This part holds a drone arm's 30 mm h9 tube and swings down in a hub block's fork; folded, it hangs at 90 degrees and can be pushed on to 104.5. From the datum, on the tube's axis, x points outward. The 5 mm pivot pin crosses 17.5 mm below, in two bushes with 7 mm bodies and 1 mm flanges; the flanges' outer faces are 34.6 mm apart. The block's face is at x = -6 mm. Two hooks on it, 9 mm wide and centred 7.5 mm either side, reach x = 9.5 mm between heights 6 and 18.6 mm. A cross pin, 5 by 7.9 by 46 mm, must drop over 3 mm to leave them and may rise 1.5 mm to take up slack; a 4 mm stem and 7 mm spring lift it. At rest its ends lie at x = 0, between heights 2.1 and 10 mm, and it bears on the hooks at height 7.5 mm through a 7 degree wedge. Thrust of 100 N acts upward 425 mm out; a hand may press down equally. Motor leads pass through. It works in rain; 1,200 a year.

With 25 mm between pivot and hooks, the arm's 42.5 N m becomes 1,700 N. I mill the socket from 6061-T6 and anodise it.

Upward thrust goes into two stop pads, 5 mm high, at the same height as the hooks, so the arm cannot rock about them and pinch the cross pin. The rest of the back stands 0.5 mm clear.

The head is hollowed 26 mm wide, 1 mm clear of each hook's side and 0.3 mm clear of the noses. Its wings are 44 mm across and guide the cross pin in 5.1 mm slots. The knuckle is 32.6 mm wide, which leaves room for both flanges, and its 7 mm bore runs straight through so that the bushes line up.

The tube sits 40 mm deep in a 30.05 mm bore with walls of about 2 mm. A 1.5 mm slit and an M3 pinch screw close it, and two M3 pegs hold the tube.

The model, in build123d:

```python
"""Arm socket."""

import math
from build123d import *

TUBE_D = 30  # the arm's tube
M3 = 3
M3_CLEAR = 3.4
BREAK = 0.3  # lead-in of small bores and of the cross pin's slots
SEAT_D = TUBE_D + 0.05  # for 30 mm tube, h9
SLEEVE_D = 34
LEAD_IN = 0.5
SLIT = 1.5
SLIT_SAW_D = 40  # the slit runs out on the saw's radius
SLIT_FLOOR = 13.5  # from the tube's axis
EAR_W, EAR_L, EAR_R = 12, 8, 2.5
EAR_OUT = 24.5  # tube axis to ear tip
PINCH_AT = 20.7  # tube axis to pinch screw
MILL_R, SMALL_MILL_R = 4.2, 2.5  # inside corners
PEG_SPOT_D = 6
PEG_SPOT_DEPTH = 0.3
JOINT_W = 44
BLOCK_FACE = -6
SOCKET_HEAD_X, SOCKET_TOP = 11, 22
SOCKET_HEAD_LOW = -4.5  # the wings reach down round the lock slots
SOCKET_WING_X, SOCKET_MOUTH = 6, 52
SOCKET_SEAT_END, SOCKET_WIRE_D = 12, 25
CAVITY_X, CAVITY_W, CAVITY_LOW, CAVITY_TOP = 9.8, 26, -12, 19.5
SADDLE_R = 3.5  # the leads bend over it when the arm is folded
STOP_LOW, STOP_HIGH, STOP_RELIEF = 5, 10, 0.5  # the stop pads lie level with the wedge, so that the arm cannot rock and pinch it
GUSSET = [(10, -19), (SOCKET_MOUTH, -8)]
SOCKET_EAR_X, SOCKET_PEG_X, SOCKET_SLIT_X = 45, 28, 29
PIVOT_Z = -17.5
KNUCKLE_W, KNUCKLE_R, KNUCKLE_FLAT = 32.6, 5.5, 7
HEEL_X, HEEL_Z = 1.5, PIVOT_Z - KNUCKLE_R  # swings clear of the block, so that a folded arm cannot lever on its pivot
BUSH_OD = 7
LOCK_W = 5
LOCK_H = 7.938
LOCK_Z = 9
LOCK_STEP = 1
LOCK_PLAY, LOCK_SLOT_R, LOCK_TRAVEL = 0.1, 1.65, 4
LOCK_TAKE_UP = 1.5  # the wedge takes up 0.18 of slack, and as much of tightness with half of its 3 mm catch left
STEM_D = 4
STEM_PLAY = 0.1
SPRING_SEAT_D, SPRING_SEAT = 7.4, 0.8
SLEEVE_R = SLEEVE_D / 2
SPRING_Z = SOCKET_TOP - SPRING_SEAT
LOCK_LOW = LOCK_STEP - LOCK_H
SOCKET_BACK = BLOCK_FACE + STOP_RELIEF
SIDES = (1, -1)
BASE = (Align.CENTER, Align.CENTER, Align.MIN)


def rounded(corners, radius=0):
    """An outline through corners (x, y) or (x, y, corner radius)."""
    area = sum(a[0] * b[1] - b[0] * a[1] for a, b in zip(corners, [*corners[1:], corners[0]]))
    with BuildSketch() as outline:
        Polygon(*[c[:2] for c in (corners if area > 0 else corners[::-1])], align=None)
        for x, y, *own in corners:
            if r := own[0] if own else radius:
                fillet(outline.vertices().sort_by_distance((x, y, 0))[0], r)
    return outline.sketch


def slot(length, width, at, angle=0):
    with BuildSketch() as outline:
        with Locations(at):
            SlotOverall(length, width, rotation=angle)
    return outline.sketch


def facing(at, way):
    return Location(Plane(at, z_dir=way))


def slit(first, last):
    """The saw's cut along a clamp, between two places of its arbor."""
    middle = [(a + b) / 2 for a, b in zip(first, last)]
    return slot(math.dist(first, last) + SLIT_SAW_D, SLIT_SAW_D, tuple(middle), 0 if first[1] == last[1] else 90)


SAW_AT = SLIT_FLOOR + SLIT_SAW_D / 2


def ear(x):
    """A pinch ear under a sleeve, from the side."""
    return rounded([(x - EAR_L / 2, -SLIT_FLOOR), (x - EAR_L / 2, -EAR_OUT, EAR_R), (x + EAR_L / 2, -EAR_OUT, EAR_R), (x + EAR_L / 2, -SLIT_FLOOR)])


def pinch_hole(x, z):
    """Clearance in the ear on -y, M3 in the ear on +y."""
    with BuildPart() as hole:
        with Locations(Plane.XZ * Pos(x, z)):
            Cylinder(M3 / 2, EAR_W)
            Cylinder(M3_CLEAR / 2, EAR_W / 2, align=BASE)
    return hole.part


def seat(mouth, depth, d=SEAT_D, lead_in=LEAD_IN):
    """A bore with its lead-in; the mouth's normal points into it."""
    with BuildPart() as bore:
        with Locations(mouth):
            Cylinder(d / 2, depth, align=BASE)
            Cone(d / 2 + lead_in, d / 2, lead_in, align=BASE)
    return bore.part


def flare(mouth, outline, size):
    """The chamfer round a slot; the mouth's normal points into it."""
    with BuildPart() as cone:
        with BuildSketch(mouth):
            add(outline)
            offset(amount=size)
        extrude(amount=size, taper=45)
    return cone.part


def peg_hole(spot):
    """A spot face, and M3 through the sleeve under it."""
    with BuildPart() as hole:
        with Locations(spot):
            Cylinder(PEG_SPOT_D / 2, M3, align=BASE)
            Cylinder(M3 / 2, 2 * M3)
    return hole.part


PEG_R = SLEEVE_R - PEG_SPOT_DEPTH
SOCKET_PEGS = [facing((SOCKET_PEG_X, s * PEG_R, 0), (0, s, 0)) for s in SIDES]


def socket_side():
    """The socket from the side: back with its stop pad, knuckle, heel and gusset."""
    pad = [(SOCKET_BACK, STOP_HIGH), (BLOCK_FACE, STOP_HIGH), (BLOCK_FACE, STOP_LOW), (SOCKET_BACK, STOP_LOW)]
    return rounded([(SOCKET_BACK, SOCKET_TOP), *pad, (SOCKET_BACK, HEEL_Z, KNUCKLE_R), (HEEL_X, HEEL_Z), (*GUSSET[0], MILL_R), GUSSET[1], (SOCKET_MOUTH, SOCKET_TOP)])


def socket_section(low):
    """Round on top, with flat flanks down to the gussets."""
    with BuildSketch() as section:
        Circle(SLEEVE_R)
        Rectangle(SLEEVE_D, -low, align=(Align.CENTER, Align.MAX))
    return section.sketch


def socket_cavity(top=CAVITY_TOP):
    return rounded([(s * CAVITY_W / 2, z) for s, z in ((1, CAVITY_LOW), (1, top), (-1, top), (-1, CAVITY_LOW))], SMALL_MILL_R)


def knuckle_flat():
    """The seat of a bush's flange, open to the back and the heel."""
    x, z, far = KNUCKLE_FLAT, PIVOT_Z + KNUCKLE_FLAT, 3 * KNUCKLE_FLAT
    return rounded([(x, z), (x - far, z), (x - far, z - far), (x, z - far)], MILL_R)


def lock_slot():
    low, high = LOCK_Z + LOCK_LOW - LOCK_TRAVEL, LOCK_Z + LOCK_STEP + LOCK_TAKE_UP
    half = (LOCK_W + LOCK_PLAY) / 2
    return rounded([(half, low), (half, high), (-half, high), (-half, low)], LOCK_SLOT_R)


SADDLE = Axis((SOCKET_BACK + SADDLE_R, 0, CAVITY_LOW - SADDLE_R), (0, -1, 0))

with BuildPart() as socket:
    with BuildSketch(Plane.YZ.offset(BLOCK_FACE)):
        add(socket_section(-EAR_OUT))
    extrude(amount=SOCKET_MOUTH - BLOCK_FACE)
    with Locations((BLOCK_FACE, 0, SOCKET_HEAD_LOW)):  # head: a hood over the hooks, and wings that guide the lock pin
        for end, width in ((SOCKET_HEAD_X, SLEEVE_D), (SOCKET_WING_X, JOINT_W)):
            Box(end - BLOCK_FACE, width, SOCKET_TOP - SOCKET_HEAD_LOW, align=(Align.MIN, Align.CENTER, Align.MIN))
    with BuildSketch(Plane.XZ):
        add(socket_side())
    extrude(amount=JOINT_W, both=True, mode=Mode.INTERSECT)
    with BuildSketch(Plane.YZ.offset(SOCKET_HEAD_X)):  # sleeve, with a flat spine along the slit
        Circle(SLEEVE_R)
        Rectangle(EAR_W, SLEEVE_R, align=(Align.CENTER, Align.MAX))
    extrude(amount=SOCKET_MOUTH - SOCKET_HEAD_X)
    with BuildSketch(Plane.XZ):
        add(ear(SOCKET_EAR_X))
    extrude(amount=EAR_W / 2, both=True)
    with BuildSketch(Plane.YZ.offset(BLOCK_FACE)):  # room for the hooks and the lock pin
        add(socket_cavity())
    extrude(amount=CAVITY_X - BLOCK_FACE, mode=Mode.SUBTRACT)
    with BuildSketch(Plane.YZ.offset(SADDLE.position.X)):
        add(socket_cavity(SOCKET_HEAD_LOW))
    revolve(axis=SADDLE, revolution_arc=90, mode=Mode.SUBTRACT)
    add(seat(Plane((SOCKET_MOUTH, 0, 0), z_dir=(-1, 0, 0)), SOCKET_MOUTH - SOCKET_SEAT_END), mode=Mode.SUBTRACT)
    with Locations(Plane.YZ.offset(CAVITY_X - LEAD_IN)):
        Cylinder(SOCKET_WIRE_D / 2, SOCKET_MOUTH, align=BASE, mode=Mode.SUBTRACT)
    with BuildSketch(Plane.XZ):
        add(lock_slot())
    extrude(amount=JOINT_W, both=True, mode=Mode.SUBTRACT)
    for s, spot in zip(SIDES, SOCKET_PEGS):
        add(flare(Plane((0, s * JOINT_W / 2, 0), x_dir=(s, 0, 0), z_dir=(0, -s, 0)), lock_slot(), BREAK), mode=Mode.SUBTRACT)
        with BuildSketch(Plane.XZ.offset(s * KNUCKLE_W / 2)):
            add(knuckle_flat())
        extrude(amount=s * JOINT_W, mode=Mode.SUBTRACT)
        add(seat(facing((0, s * KNUCKLE_W / 2, PIVOT_Z), (0, -s, 0)), KNUCKLE_W, BUSH_OD, BREAK), mode=Mode.SUBTRACT)
        add(peg_hole(spot), mode=Mode.SUBTRACT)
    with BuildSketch(Plane.XZ):
        add(slit((SOCKET_SLIT_X, -SAW_AT), (SOCKET_MOUTH, -SAW_AT)))
    extrude(amount=SLIT / 2, both=True, mode=Mode.SUBTRACT)
    add(pinch_hole(SOCKET_EAR_X, -PINCH_AT), mode=Mode.SUBTRACT)
    with Locations((0, 0, SOCKET_TOP)):
        Hole(SPRING_SEAT_D / 2, SPRING_SEAT)
    add(seat(facing((0, 0, SPRING_Z), (0, 0, -1)), SPRING_Z, STEM_D + STEM_PLAY, BREAK), mode=Mode.SUBTRACT)

result = socket.part
```
